Between a microphone stand and a tilting holder sits this fitting, made 100,000 times a year for dry and humid rooms. With the pivot axis as datum, the holder's tongue is 6 mm thick over 13 mm pads, ends in a 7.5 mm radius and has shoulder corners 10 mm above the axis and 7.5 mm to each side; it must tilt 90 degrees each way and be clamped by an M5 bolt whose knob bears on one flank with a flat hub 12 mm across, leaves 22.5 mm of shank, and pulls up to 1,240 N into a nut 8 mm across flats and 4.7 mm high. Below, a 5/8-27 brass bush, 12 mm long, 18 mm across for its first 6 mm and 17.2 mm beyond, with a bore of at least 14.9 mm, must open at the foot, where an adapter flange of 21.5 mm seats, and grabs of 40 N along the microphone or 30 N sideways act 83.5 mm above the pivot.

PA6-GF30 stiffens the stem against the grabs and still lets the cheeks flex; their strength under 30 N sideways is to be tested. It is moulded round the bush, so the bush isn't pressed into a thin wall. The body tapers from about 23 mm at the foot to 18 mm at the head, and leaves 1.7 mm round the bush's inner end.

The fork is 6.2 mm wide at the pivot, so each cheek closes by 0.1 mm. Its floor lies 10.5 mm down: the tongue's round end clears it, and the shoulder lands on it at 110 degrees. Pockets cored through the bush's bore thin the cheeks' roots.

The knob bears on a boss 10.5 mm from the middle. The nut sits in a hexagonal pocket, with 2.9 mm of cheek under it and three crush ribs to keep it there. The boss on the nut's side reaches 12.5 mm, and hides the bolt's tip by 0.5 mm.

The model, in CadQuery:

```python
"""Stem."""

from math import cos, radians, sqrt, tan
import cadquery as cq

DRAFT = 1
FINE_DRAFT = 0.5
PAD_SPAN = 6
STEM_L, FOOT_CHAMFER, BOSS_D, BOSS_AT = 26, 1.5, 12, 10.5
HEAD_SECTION, FOOT_SECTION, SOLE_SECTION = (9.2, 9, 7.5, 8), (11.7, 11.3, 9, 8.7), (10.7, 10.4, 7.8, 7.6)
FORK_W, FORK_DEPTH, FORK_ROOT_R = PAD_SPAN + 0.2, 10.5, 1  # the knob bends each cheek 0.1 onto its pad
NUT_BOSS_AT = 12.5  # stands past the bolt's tip
CORING_FROM, CORING_R, CORING_CORNER, CORING_END = 5.2, 7.2, 0.6, 6  # pockets in the cheeks
INSERT_D, INSERT_L, GROOVE_D, GROOVE_W = 18, 12, 17.2, 2
KNURLED_L = 6  # beyond it the insert steps down to the groove's diameter, to leave a wall where the stem narrows
HEX_AF = 8
NUT_H = 4.7
PIVOT_HOLE = 5.3
NUT_AT = 6
NUT_PLAY = 0.15
RIBS, RIB_R, RIB_CIRCLE = 3, 0.6, 7.6  # crush ribs that keep the nut in its pocket


def slope(angle):
    return tan(radians(angle))


def cushion(width, depth, x, y):
    """The stem's section: four shallow arcs."""
    return (
        cq.Sketch()
        .arc((x, -y), (width, 0), (x, y))
        .arc((x, y), (0, depth), (-x, y))
        .arc((-x, y), (-width, 0), (-x, -y))
        .arc((-x, -y), (0, -depth), (x, -y))
        .assemble()
    )


def fork_gap():
    root = FORK_W / 2 - FORK_DEPTH * slope(FINE_DRAFT)
    mouth = FORK_W / 2 + FORK_DEPTH * slope(FINE_DRAFT)
    return (
        cq.Workplane("XZ", origin=(0, STEM_L / 2, 0))
        .polyline([(-root, -FORK_DEPTH), (root, -FORK_DEPTH), (mouth, FORK_DEPTH), (-mouth, FORK_DEPTH)])
        .close()
        .extrude(STEM_L)
        .edges("|Y and <Z")
        .fillet(FORK_ROOT_R)
    )


def cheek_pockets():
    """They are cored through the insert's bore."""
    half = sqrt(CORING_R**2 - CORING_FROM**2)
    coring = (
        cq.Sketch()
        .arc((CORING_FROM, -half), (CORING_R, 0), (CORING_FROM, half))
        .segment((CORING_FROM, half), (CORING_FROM, -half))
        .assemble()
        .vertices()
        .fillet(CORING_CORNER)
    )
    return (
        cq.Workplane("XY", origin=(0, 0, INSERT_L - STEM_L))
        .placeSketch(coring)
        .extrude(STEM_L - INSERT_L - CORING_END, taper=DRAFT)
        .mirror("YZ", union=True)
    )


def make_insert():
    groove_from, groove_to = (KNURLED_L - GROOVE_W) / 2, (KNURLED_L + GROOVE_W) / 2
    return (
        cq.Workplane("XZ", origin=(0, 0, -STEM_L))
        .polyline(
            [
                (0, 0),
                (INSERT_D / 2, 0),
                (INSERT_D / 2, groove_from),
                (GROOVE_D / 2, groove_from),
                (GROOVE_D / 2, groove_to),
                (INSERT_D / 2, groove_to),
                (INSERT_D / 2, KNURLED_L),
                (GROOVE_D / 2, KNURLED_L),
                (GROOVE_D / 2, INSERT_L),
                (0, INSERT_L),
            ]
        )
        .close()
        .revolve(360, (0, 0, 0), (0, 1, 0))
    )


socket = True

stem = (
    cq.Workplane("XY")
    .placeSketch(
        cushion(*SOLE_SECTION).moved(cq.Location((0, 0, -STEM_L))),
        cushion(*FOOT_SECTION).moved(cq.Location((0, 0, FOOT_CHAMFER - STEM_L))),
        cushion(*HEAD_SECTION),
    )
    .loft(ruled=True)
)
half_head = cushion(*HEAD_SECTION).push([(0, -STEM_L / 2)]).rect(STEM_L, STEM_L, mode="s")
stem = stem.union(cq.Workplane("XY").placeSketch(half_head).revolve(180, (0, 0, 0), (1, 0, 0)))
for reach in (-BOSS_AT, NUT_BOSS_AT):
    stem = stem.union(cq.Workplane("YZ").circle(BOSS_D / 2).extrude(reach, taper=DRAFT))

# Fork, pivot hole and nut pocket
stem = stem.cut(fork_gap())
pivot_mouth = PIVOT_HOLE / 2 + BOSS_AT * slope(FINE_DRAFT)
pivot_hole = (
    cq.Workplane("XY")
    .polyline([(-BOSS_AT, 0), (BOSS_AT, 0), (BOSS_AT, pivot_mouth), (0, PIVOT_HOLE / 2), (-BOSS_AT, pivot_mouth)])
    .close()
    .revolve(360, (0, 0, 0), (1, 0, 0))
)
pocket_af = HEX_AF + NUT_PLAY
pocket_mouth_af = pocket_af + 2 * BOSS_AT * slope(FINE_DRAFT)
nut_pocket = (
    cq.Workplane("YZ", origin=(NUT_AT, 0, 0))
    .polygon(6, pocket_af / cos(radians(30)))
    .workplane(offset=BOSS_AT)
    .polygon(6, pocket_mouth_af / cos(radians(30)))
    .loft(ruled=True)
)
ribs = (
    cq.Workplane("YZ", origin=(NUT_AT, 0, 0))
    .polarArray(RIB_CIRCLE / 2 + RIB_R, 90, 360, RIBS)
    .circle(RIB_R)
    .extrude(NUT_H, taper=FINE_DRAFT)
)
stem = stem.cut(pivot_hole).cut(nut_pocket).union(ribs)
if socket:
    stem = stem.cut(cheek_pockets()).cut(make_insert())

result = stem
```
